- Outer shell of a bench centrifuge; encloses mains parts and must not feed a fire.
- Datum: rotor axis and bench; x rearward, y left, z up, mm.
- Base tray: rim 270.6 x 205.6, centred at x -31.5, top z 36. M4 screws enter its sides at x -81 and 55, z 23.5; inner wall there y ±99.6.
- Steel plate, 184 square, top z 233, carries the shell's top. Its opening has radius 86.7.
- Deck, 191 square, lies on the shell at z 235.5.
- Through the shell's top reach the deck's throat, radius 85.5; its hinge seat, 129 wide, x 69.5 to 93.1; its lock collar of 12 at x -82, y 69; a reed switch of 8 at x -60, y 80; M3 screws at x -73, y 54 and 84.
- Front controls for a seated user: faceplate 50 x 190 x 1, flush. Bushes of 10 at y ±61.5; 12 and 6.5 between them. Timer body 48 square, 22 deep.
- Motor air leaves rearward near z 136.
- Mains inlet, rear: y -68, z 55, bezel 31 x 35.
- Release wire, left side: x -73.5, z 224.
- Footprint within 310 x 240. 4,000 a year.

One moulding in flame-retardant ABS, with 2.5 mm walls, covers skirt, control ledge and tower. It lifts off the machine as a whole.

The skirt is 277 x 212 mm and overlaps the tray's rim by 7 mm with a small gap, so drips run off outside. The tower is 192 mm square at the top and widens downward: 1 degree at the sides, 1.5 at the rear, 3.8 in front. That is also its draft. The ledge slopes 9 degrees toward the user, with a 1 mm recess for the faceplate.

An inner flange at the top, 2.5 mm thick, rests on the steel plate, so the plate carries the weight. Four lugs hang inside the tray and take threaded inserts for the side screws.

Eleven slots of 40 x 3 mm in the rear wall let the motor's air out; they need a slide in the mould. A notch clears the inlet. Control holes, the lugs' insert holes and the 2 mm release hole are drilled afterwards; the flange's openings and its two screw holes are moulded.

The model, in build123d:

```python
"""Housing."""

import math
from build123d import *

DOWN = (Align.CENTER, Align.CENTER, Align.MAX)


def tan(degrees):
    return math.tan(math.radians(degrees))


def mirrored(*points):
    return [(x, side * y) for x, y in points for side in (1, -1)]


FRONT, REAR, WIDTH, SKIRT_R, SKIRT_Z = -170, 107, 212, 14, 29
LENGTH, MIDDLE = REAR - FRONT, (FRONT + REAR) / 2
WALL, DRAFT = 2.5, 1
LEDGE_Z, SLOPE = 54.5, 9
TOWER, TOWER_R, TOWER_Z, FRONT_LEAN, REAR_LEAN = 192, 22, 235.5, 3.8, 1.5
FLANGE_Z = TOWER_Z - WALL  # underside of the inner flange, which rests on the guard plate
OUTLET_Z, OUTLET, OUTLETS, OUTLET_PITCH = 130, (40, 3), 11, 8  # slots for the motor's air in the rear wall
LEDGE = Plane((FRONT, 0, LEDGE_Z), x_dir=(1, 0, tan(SLOPE)), z_dir=(-tan(SLOPE), 0, 1))
DIAL, DIAL_L, DIAL_W, DIAL_R, DIAL_T = LEDGE.location * Pos(33, 0), 50, 190, 8, 1
CONTROLS = {"timer": ((0, 61.5), 10), "speed": ((0, -61.5), 10), "button": ((-4, 0), 12), "lamp": ((16, 0), 6.5)}
PEG, PEG_D = (0, 9), 3  # keeps the timer's and the potentiometer's body from turning
RIM_Z = 36
TRAY_DRAFT = 4
TRAY_IN = WALL + 0.7
SIDE_SCREWS, SIDE_SCREW_Z, LUG_Y, LUG_T = mirrored((-81, 1), (55, 1)), 23.5, 98, 2.2
INLET_Y = -68
INLET_Z = 55
BOWL_R = 88.2
THROAT_R = 83
STRIKER_X = -81
STRIKER_Y = 69
COLLAR_X = STRIKER_X - 1
COLLAR_D = 12
LOCK_SCREWS = [(-73, STRIKER_Y + side * 15) for side in (1, -1)]
PINHOLE_X, PINHOLE_Z = -73.5, 224
REED = (-60, 80)


def on_side(x, z, side):
    """The place on the tray's outer wall, with Z pointing outward."""
    y = WIDTH / 2 - TRAY_IN - (RIM_Z - z) * tan(TRAY_DRAFT)
    return Plane((x, side * y, z), x_dir=(1, 0, 0), z_dir=(0, side, -tan(TRAY_DRAFT))).location


SIDE_PLACES = [on_side(x, SIDE_SCREW_Z, side) for x, side in SIDE_SCREWS]


def on_dial(name):
    return DIAL * Pos(*CONTROLS[name][0])


def pad(length, width, root, end, corner=0.5, draft=DRAFT):
    """A drafted block that has these sizes at its end and grows toward its root."""
    with BuildPart() as part:
        for z, more in ((root, abs(end - root) * tan(draft)), (end, 0)):
            with BuildSketch(Plane.XY.offset(z)):
                RectangleRounded(length + 2 * more, width + 2 * more, corner + more)
        loft(ruled=True)
    return part.part


def housing_body(inset, top):
    """Skirt and tower as one solid, inset from their outer faces."""
    with BuildPart() as part:
        with BuildSketch(Plane.XY.offset(SKIRT_Z)), Locations((MIDDLE, 0)):
            RectangleRounded(LENGTH - 2 * inset, WIDTH - 2 * inset, SKIRT_R - inset)
        extrude(amount=80, taper=DRAFT)
        split(bisect_by=LEDGE.offset(-inset), keep=Keep.BOTTOM)
        fillet(part.faces().sort_by(Axis.Z)[-1].edges(), max(2.5 - inset, 0.8))
        for z in (RIM_Z, top):
            front, rear, side = (TOWER / 2 - inset + (TOWER_Z - z) * tan(a) for a in (FRONT_LEAN, REAR_LEAN, DRAFT))
            with BuildSketch(Plane.XY.offset(z)), Locations(((rear - front) / 2, 0)):
                RectangleRounded(front + rear, 2 * side, TOWER_R - inset)
        loft(ruled=True)
        ledge = part.faces().filter_by(LEDGE).sort_by(SortBy.AREA)[-1]
        fillet(ledge.inner_wires()[0].edges(), 3 - 0.6 * inset)
    return part.part


def inlet_notch():
    return Pos(REAR, INLET_Y) * pad(10, 33, SKIRT_Z - 1, INLET_Z + 18.5, 1, 3)


def air_outlets():
    with BuildPart() as part:
        with BuildSketch(Plane.YZ.offset(TOWER / 2 - 2)), Locations((0, OUTLET_Z)), GridLocations(OUTLET_PITCH, 0, OUTLETS, 1):
            SlotOverall(*OUTLET, rotation=90)
        extrude(amount=8)
    return part.part


def housing_moulding():
    with BuildPart() as part:
        add(housing_body(0, TOWER_Z))
        add(housing_body(WALL, FLANGE_Z), mode=Mode.SUBTRACT)
        with Locations(DIAL):
            add(pad(DIAL_L + 2, DIAL_W + 2, -WALL, -WALL - DIAL_T, DIAL_R, 30))
            add(pad(DIAL_L + 0.4, DIAL_W + 0.4, 0, -DIAL_T, DIAL_R, SLOPE + 1), mode=Mode.SUBTRACT)
        for x, side in SIDE_SCREWS:  # pointed lugs inside the tray, with ribs that end above its rim
            top = LEDGE_Z + (x - FRONT) * tan(SLOPE) - 0.5
            with Locations((x, side * LUG_Y)):
                add(pad(12, LUG_T, top, SIDE_SCREW_Z - 5.5, draft=0.5))
                add(pad(12 - 1.2, LUG_T - 1.2, SIDE_SCREW_Z - 5.5, SIDE_SCREW_Z - 8.5, 0.2, 11))
            with Locations((x, side * (WIDTH / 2 - 5))):
                add(pad(1.4, 6, top - 1.5, RIM_Z + 1, draft=0.5))
        with BuildSketch(Plane.XY.offset(TOWER_Z)):
            add(hinge_outline(2))
            Rectangle(TOWER - 2 * WALL, TOWER, mode=Mode.INTERSECT)
            Circle(BOWL_R - 1)
            with Locations((COLLAR_X, STRIKER_Y), REED):
                Circle(COLLAR_D / 2 + 0.5)
            with Locations(LOCK_SCREWS):
                Circle(2)
        extrude(amount=-WALL, mode=Mode.SUBTRACT)
        add([inlet_notch(), air_outlets()], mode=Mode.SUBTRACT)
    return part.part


def hinge_outline(more):
    with BuildSketch() as sketch:
        with Locations((TOWER / 2, 0)):
            Rectangle(25 + more, 126 + 2 * more, align=(Align.MAX, Align.CENTER))
        Circle(THROAT_R + WALL - more, mode=Mode.SUBTRACT)
    return sketch.sketch


with BuildPart() as part:
    add(housing_moulding())
    with Locations(SIDE_PLACES):
        Cylinder(2.5, 8, align=DOWN, mode=Mode.SUBTRACT)
    for name, (_, d) in CONTROLS.items():
        with Locations(on_dial(name)):
            Cylinder(d / 2 + 0.1, 10, mode=Mode.SUBTRACT)
    with Locations([on_dial(name) * Pos(*PEG) for name in ("timer", "speed")]):
        Cylinder(PEG_D / 2 + 0.1, 10, mode=Mode.SUBTRACT)
    with Locations(Location((PINHOLE_X, TOWER / 2, PINHOLE_Z), (90, 0, 0))):  # release by a wire
        Cylinder(1, 10, mode=Mode.SUBTRACT)

result = part.part
```
